In a spring-applied holding brake this piece is pushed on a friction disc by springs and pulled off it by a coil. Measures are from the shaft axis.
- Springs: eight of 142 N at radius 56.5.
- Friction lining: radius 43 to 53.5. Torque on this face: 22 N m.
- Magnet body: inner pole out to radius 34, coil from 34 to 50, outer pole to 63.8. Stroke 0.2 mm, which this piece's thickness helps to set.
- Four fixed 9 mm posts at radius 58.5, at 0° and every 90°, guide it and keep it from turning.
- At 45° between them, M5 cap screws with 8.5 mm heads must pass at the same radius; four 1.2 mm leads pass at 75°, two of the coil and two of the supply.
- Toothed hub inside: 48 mm across.
- The brake enters its housing through a 134 mm mouth.
- Dry, with brake dust. 6,000 a year.

The coil's flux has to cross this piece, so it is soft mild steel, blanked as a ring 128 mm across with a 52 mm bore that clears the hub by 2 mm.

Flux enters from the inner pole between radius 26 and 34, an area of 1,510 mm². It then runs outward through the ring's thickness. At radius 34, 6.8 mm of thickness gives 2π × 34 × 6.8 = 1,450 mm², about the same, so the ring is no serious bottleneck.

All openings but the bore are slots to the rim, which the blanking die cuts with the outline. Four are 9.3 mm wide and slide along the posts; each post takes 22 / 0.0585 / 4 = 94 N. Four of 10 mm let the screw heads through, and one of 7 mm the leads.

Both faces are ground, because thickness comes straight off a 0.2 mm stroke; I hold it to ±0.02 mm. Thin zinc plating keeps rust off.

The part in FreeCAD (millimetres):

```python
"""Brake armature."""

import FreeCAD as App
import Part
from FreeCAD import Vector

BRAKE_R = 64
BRAKE_SCREW_R = 58.5
BRAKE_NOTCH = 10
ARMATURE_T = 6.8
ARMATURE_BORE_R = 26
SPACER_D = 9
BRAKE_LEAD_ANGLE = 75
LEAD_NOTCH = 7
ARMATURE_SLOTS = [(90 * k, SPACER_D + 0.3) for k in range(4)] + [(45 + 90 * k, BRAKE_NOTCH) for k in range(4)] + [(BRAKE_LEAD_ANGLE, LEAD_NOTCH)]


def make_notch(angle, width, thickness):
    r = width / 2
    inner = Vector(BRAKE_SCREW_R, r, 0)
    outer = Vector(BRAKE_SCREW_R + 10, r, 0)
    outer_low = Vector(BRAKE_SCREW_R + 10, -r, 0)
    inner_low = Vector(BRAKE_SCREW_R, -r, 0)
    wire = Part.Wire([
        Part.LineSegment(inner_low, outer_low).toShape(),
        Part.LineSegment(outer_low, outer).toShape(),
        Part.LineSegment(outer, inner).toShape(),
        Part.Arc(inner, Vector(BRAKE_SCREW_R - r, 0, 0), inner_low).toShape(),
    ])
    notch = Part.Face(wire).extrude(Vector(0, 0, thickness))
    return notch.rotated(Vector(0, 0, 0), Vector(0, 0, 1), angle)


def notched_ring(bore, slots, thickness):
    ring = Part.makeCylinder(BRAKE_R, thickness).cut(Part.makeCylinder(bore, thickness))
    return ring.cut([make_notch(angle, width, thickness) for angle, width in slots])


def make_brake_armature():
    return notched_ring(ARMATURE_BORE_R, ARMATURE_SLOTS, ARMATURE_T)


result = make_brake_armature()
Part.show(result)
```
